In the flat heaters of a vacuum drying oven, a live ribbon must be insulated from the earthed steel plate that clamps it. This sheet lies between the two. Sizes run from the heater's middle, along and across.

- Ribbon below: reaches 138.3 mm along and 43.2 mm across, at up to 230 V to earth and 380 °C.
- Plate above: 294 x 94 mm. A notch 14 mm wide in each end, round at its root, reaches in to 129 mm.
- Two leads with 1.5 mm² conductors pass through to the ribbon's ends, on the long middle line at 136 mm either side.
- Two earthed M5 studs pass on the same line at 76.5 mm. The ribbon stays 6.8 mm from their axes.
- Nuts on the studs press the stack with about 400 N each.
- Room: 295 x 96 mm.
- Yearly need: 9,600, eight per oven.

Mica keeps its insulation at 380 °C and bears the clamping without creeping away, so I cut this sheet from it with a rule die. At 0.5 mm, and taking only 10 kV/mm, it stands 5 kV against the 230 V in service.

The outline is the plate's own, 294 x 94 mm. The mica therefore runs 3.8 mm past the ribbon's folds on each long side, and the plate has no edge that could touch the ribbon.

The weak places are the holes. Those for the leads are only 4 mm. The notch in the plate keeps its metal 7 mm from each lead's axis, which leaves 5 mm of mica surface between hole and plate. The stud holes are 7 mm, 1 mm clear of the M5 studs all round, and end 3.3 mm short of the nearest ribbon.

The part in OpenSCAD (millimetres):

```openscad
// Outer mica.

$fn = 96;

HEATER_L = 294;
HEATER_W = 94;
HEATER_R = 3;
RIBBON_TURNS = 8;
RIBBON_PITCH = 34;
RIBBON_L = RIBBON_TURNS * RIBBON_PITCH;
RIBBON_ENDS = [[-RIBBON_L / 2, 0], [RIBBON_L / 2, 0]];
HEATER_STUDS = [for (s = [-1, 1]) [s * (RIBBON_L + RIBBON_PITCH) / 4, 0]]; // between two runs of the ribbon, and on the long middle line, so that the heater follows the chamber's wall, to which the studs are welded, as the vacuum draws it in
MICA_T = 0.5;
HEATER_HOLE = 7;
LEAD_HOLE = 4;
eps = 0.01;

module heater_layer(t) {
    linear_extrude(height = t)
        difference() {
            offset(r = HEATER_R)
                square([HEATER_L - 2 * HEATER_R, HEATER_W - 2 * HEATER_R], center = true);
            for (p = HEATER_STUDS)
                translate(p) circle(d = HEATER_HOLE);
        }
}

module mica() {
    difference() {
        heater_layer(MICA_T);
        for (p = RIBBON_ENDS)
            translate([p[0], p[1], -eps])
                cylinder(d = LEAD_HOLE, h = MICA_T + 2 * eps);
    }
}

mica();
```
